In a toy aircraft a soft pouch battery lies in a bay, between a door below and a flat plastic roof above. Something has to take up the space over it, so that it neither rattles nor gets dented.

- Battery: 7.5 mm thick. The soft pouch is 27 x 20 mm in plan, its long edges rounded to 1.8 mm.
- Gap from the pouch's top to the roof: 1.05 mm with the door shut.
- The pouch may swell a little with age.
- The battery weighs 9.1 g and sees falls of 1 m.
- The piece must stay with the battery when the user takes it out.
- 100,000 a year.

Foam suits a gap that changes as the pouch ages. I make the pad 1.5 mm thick, so the shut door squeezes it by 0.45 mm, or 30 %. That keeps the battery pressed down, and the foam can still give way if the pouch swells.

In plan it measures 24 x 14 mm. This leaves 1.5 mm at the ends and 3 mm at the sides, so the whole pad lies on the flat of the pouch and clear of its rounded edges. Spread over 336 mm², the pressure doesn't dent the foil.

Self-adhesive sheet sticks to the pouch and comes out with it. A steel-rule die cuts the outline in one stroke, and corners of 1 mm radius are less likely to peel than sharp ones.

CAD program (build123d, mm):

```python
"""Cell pad."""

from build123d import *

FOAM_CORNER = 1
CELL_PAD = (24, 14, 1.5)


def foam_pad(long, wide, thick):
    with BuildPart() as pad:
        with BuildSketch():
            RectangleRounded(long, wide, FOAM_CORNER)
        extrude(amount=thick)
    return pad.part


result = foam_pad(*CELL_PAD)
```
